- Bridges the gap between two joints in a robot arm's wrist, and keeps the socket of one in line with the spigot of the other.
- One neighbour is a socket: 63 mm bore, 9 mm deep, 72 mm outside, with eight radial holes for countersunk M3 × 8 screws at mid-depth.
- The other is a spigot: 62.9 mm in diameter, with eight radial M3 threads 4.5 mm from its end. Eight screw heads stand 3 mm out of that end, within a 49.5 mm circle, and a 16 mm hub in the middle stands 4 mm out.
- The spigot's end stands 17.6 mm from the socket's face. The housing round it, which turns against it, begins at 27.6 mm, and the seal in the housing's mouth at 26.9 mm.
- A rubber band 9 mm wide seals the screws at each connection.
- Two power wires and a data pair, with plugs up to 6 mm wide, run through the middle.
- Load: 41 N m when a brake slips, and up to 49 N m with the tolerances of its clutch.
- Outdoors. 20 a year.

Each end takes the opposite form of its neighbour: a spigot for the socket, a socket for the spigot. Everything is round, so it is turned from thick 6061 tube, and the radial holes are drilled in a jig.

The body is 72 mm across, flush with the neighbouring socket, and 26.6 mm long, 1 mm short of the turning housing and 0.3 mm short of its seal. The spigot adds 8.7 mm, 0.3 mm short of the socket's floor, so that the outer shoulder seats first. It is 62.92 mm in diameter, a close slip fit.

A 52 mm bore passes the plugs easily, clears the screw heads by 1.25 mm all round and leaves 5.5 mm of wall in the spigot, ten turns of M3 thread. At the other end the socket is 63 mm in bore, with a 1.5 mm rebate outside for the band. The 3 mm left there takes the sunk screw heads. At 49 N m each of the eight screws carries about 195 N.

The model, in CadQuery:

```python
"""Wrist spacer."""

import cadquery as cq

SLIP = 0.04  # spigot
FOREARM_Y = 7
WRIST_Y = 133.3
BAND_T = 1.5
PORT_SCREWS = 8
PORT_R, PORT_BORE, PORT_DEPTH, PORT_SCREW, PORT_HEAD = 36, 31.5, 9, 3, 6.72
HEAD_SUNK = 0.25
SMALL_OUT, SMALL_REACH = 46.7, 53
OVERRUN = 0.5

SPACER_L, SPACER_BORE_R = WRIST_Y - FOREARM_Y - SMALL_OUT - SMALL_REACH, 26
SPIGOT_R, SPIGOT_END = PORT_BORE - SLIP, 0.3 - PORT_DEPTH
BAND_R, SHOULDER_Z = PORT_R - BAND_T, SPACER_L - PORT_DEPTH

SPACER_SECTION = [
    (SPACER_BORE_R, SPIGOT_END),
    (SPIGOT_R - 0.6, SPIGOT_END),
    (SPIGOT_R, SPIGOT_END + 0.6),
    (SPIGOT_R, 0),
    (PORT_R, 0),
    (PORT_R, SHOULDER_Z),
    (BAND_R, SHOULDER_Z),
    (BAND_R, SPACER_L),
    (PORT_BORE + 0.5, SPACER_L),
    (PORT_BORE, SPACER_L - 0.5),
    (PORT_BORE, SHOULDER_Z),
    (SPACER_BORE_R, SHOULDER_Z),
]


def radial(tool, r):
    """Copies of a tool on a port's screw ring, each with its x pointing outward."""
    return (
        cq.Workplane("XY")
        .polarArray(r, 180 / PORT_SCREWS, 360, PORT_SCREWS)
        .eachpoint(lambda at: tool.val().moved(at))
    )


# Threaded holes through the spigot's wall
thread = (
    cq.Workplane("YZ", origin=(OVERRUN, 0, -PORT_DEPTH / 2))
    .circle(PORT_SCREW / 2)
    .extrude(-(OVERRUN + PORT_BORE - SPACER_BORE_R + 0.2))
)

# Countersunk holes through the port's wall
screw_r = (PORT_SCREW + 0.2) / 2
sink_r = PORT_HEAD / 2 + HEAD_SUNK
depth = BAND_R - PORT_BORE + 0.2
screw = (
    cq.Workplane("XZ", origin=(0, 0, SPACER_L - PORT_DEPTH / 2))
    .polyline([
        (OVERRUN, 0),
        (OVERRUN, sink_r + OVERRUN),
        (screw_r - sink_r, screw_r),
        (-depth, screw_r),
        (-depth, 0),
    ])
    .close()
    .revolve(360, (0, 0, 0), (1, 0, 0))
)

result = (
    cq.Workplane("XZ")
    .polyline(SPACER_SECTION)
    .close()
    .revolve(360, (0, 0, 0), (0, 1, 0))
    .cut(radial(thread, SPIGOT_R))
    .cut(radial(screw, BAND_R))
)
```
